- The middle of a tool roller in a robot that turns sewage sludge. It joins two shaft ends and carries the tools between them.
- Datum: one end face. The other lies at 660 mm.
- Each shaft end has a spigot, 51.92 mm in diameter and 40 mm long, then a 60 mm collar with a 2.5 mm weld bevel.
- Five tool plates with 60.7 mm bores slide on, and are fixed at 60, 200, 340, 480 and 620 mm.
- Torque: 866 N·m continuous, 1,299 N·m when a tool jams, both ways.
- Surroundings: wet, gritty sludge.
- Number needed: 40 a year.

The tool plates' bores suit standard 60.3 mm pipe, so I take that size with a 5 mm wall, in stainless 316. The outside stays as bought; only the ends are turned.

Each end is bored to 52 mm for 41 mm, which centres the spigot and leaves 1 mm behind it, so the collar meets the end face first. A short cone leads back to the pipe's own bore, without a sharp step. The bore leaves a wall of 4.15 mm.

The outer edge has a 2.5 mm bevel to match the collar's, and the two make a groove for the weld. If only the metal in that groove carries the jam, the ring is 60.3 mm outside and 55.3 mm inside: 1,299 N·m / 12,600 mm³ = 103 MPa in shear, below the roughly 127 MPa at which 316 yields in shear.

The model, in CadQuery:

```python
"""Roller pipe. Each end is bored for its stub's spigot, and bevelled for a full weld."""

import cadquery as cq

SPIGOT_D = 52
SPIGOT_L = 40
WELD_BEVEL = 2.5
PIPE_D, PIPE_WALL = 60.3, 5
PIPE_FROM, PIPE_TO = -170, 490
SPIGOT_CHAMFER = 0.5

bore, length, deep = PIPE_D - 2 * PIPE_WALL, PIPE_TO - PIPE_FROM, SPIGOT_L + 1

# Half of the pipe's section, as (radius, z), to revolve about z
section = [
    (bore / 2, deep + 3),
    (SPIGOT_D / 2, deep),
    (SPIGOT_D / 2, SPIGOT_CHAMFER),
    (SPIGOT_D / 2 + SPIGOT_CHAMFER, 0),
    (PIPE_D / 2 - WELD_BEVEL, 0),
    (PIPE_D / 2, WELD_BEVEL),
    (PIPE_D / 2, length - WELD_BEVEL),
    (PIPE_D / 2 - WELD_BEVEL, length),
    (SPIGOT_D / 2 + SPIGOT_CHAMFER, length),
    (SPIGOT_D / 2, length - SPIGOT_CHAMFER),
    (SPIGOT_D / 2, length - deep),
    (bore / 2, length - deep - 3),
]
pipe = cq.Workplane("XZ").polyline(section).close().revolve(360, (0, 0), (0, 1))

result = pipe
```
